Brings the release lever of a bed actuator back to rest after the hand lets go.

- Datum: the lever's pivot axis, and the housing's flat deck below it.
- The lever swings 25° from rest.
- Torque wanted: at least 0.3 N·m at rest, to overcome seal and axle friction, and at most 1 N·m at full swing, to spare the hand.
- Space: round a Ø19.6 mm hub, inside a hollow that is Ø30 mm up to 4.6 mm above the deck, and from there narrows at 45° from Ø26 mm to Ø23 mm at 6.1 mm.
- Fixed abutment: on the deck, 34 to 42 mm from the axis, its face 12.6 mm to the side towards which the lever swings.
- Moving abutment: a rib on the lever, 21 to 23 mm from the axis, its face 12.6 mm to the other side.
- Outside the housing's seals, so wiped wet.
- 20,000 a year.

A flat space round a hub, and two abutments at one end of it, suit a torsion spring with both legs pointing the same way. It sits in the wet, so the wire is stainless 301, bent to shape.

- **Coil:** 2 mm wire, 1.5 turns on a 23.2 mm mean diameter, as fitted and as drawn. It stands about 5.1 mm high, and its top turn clears the hollow's slope by about 0.25 mm.
- **Free shape:** the wire must be bent to about 1.44 turns on a 24 mm mean diameter, with the legs splayed by 20°. Bent as drawn, it would give no torque at rest.
- **Legs:** the lower, 38 mm long, bears on the housing. The upper, 25 mm long, bears on the lever's rib.
- **Rate:** 190,000 × 2⁴ / (64 × 23.2 × 1.79 turns, legs included) = 1,140 N·mm per radian, or 0.02 N·m per degree.
- **Torque:** fitted with 20° of wind it gives 0.4 N·m at rest, and 0.9 N·m after 25° more.
- **Hub:** the swing winds the coil tighter, to about 20.2 mm inside, which still clears the 19.6 mm hub.
- **Stress:** 900 N·mm on 2 mm wire is about 1,150 MPa, which suits hard-drawn spring wire only.

CAD program (FreeCAD, mm):

```python
"""Return spring, drawn as fitted, with 20° of wind; free, its legs splay by 20°.

Round the lever's hub: the lower leg bears on the housing and the upper on the lever.
Origin on the pivot's axis, level with the middle of the lower leg's wire, 1.15 mm above the deck.
"""

import FreeCAD as App
import Part
from FreeCAD import Vector

RETURN_WIRE = 2
RETURN_R = 11.6
RETURN_TURNS = 1.5
RETURN_PITCH = 2.05
RETURN_LEGS = (38, 25)

coil = Part.makeHelix(RETURN_PITCH, RETURN_TURNS * RETURN_PITCH, RETURN_R).Edges[0]
start, end = coil.Vertexes[0].Point, coil.Vertexes[-1].Point
foot = start - Vector(0, RETURN_LEGS[0], 0)
fixed = Part.BSplineCurve()
fixed.interpolate(
    Points=[foot, start],
    InitialTangent=Vector(0, 1, 0),
    FinalTangent=coil.tangentAt(coil.FirstParameter),
)
moving = Part.BSplineCurve()
moving.interpolate(
    Points=[end, end - Vector(0, RETURN_LEGS[1], 0)],
    InitialTangent=coil.tangentAt(coil.LastParameter),
    FinalTangent=Vector(0, -1, 0),
)
wire = Part.Wire([fixed.toShape(), coil, moving.toShape()])

profile = Part.Wire([Part.Circle(foot, Vector(0, 1, 0), RETURN_WIRE / 2).toShape()])
spring = wire.makePipeShell([profile], True, False)

result = spring
Part.show(result)
```
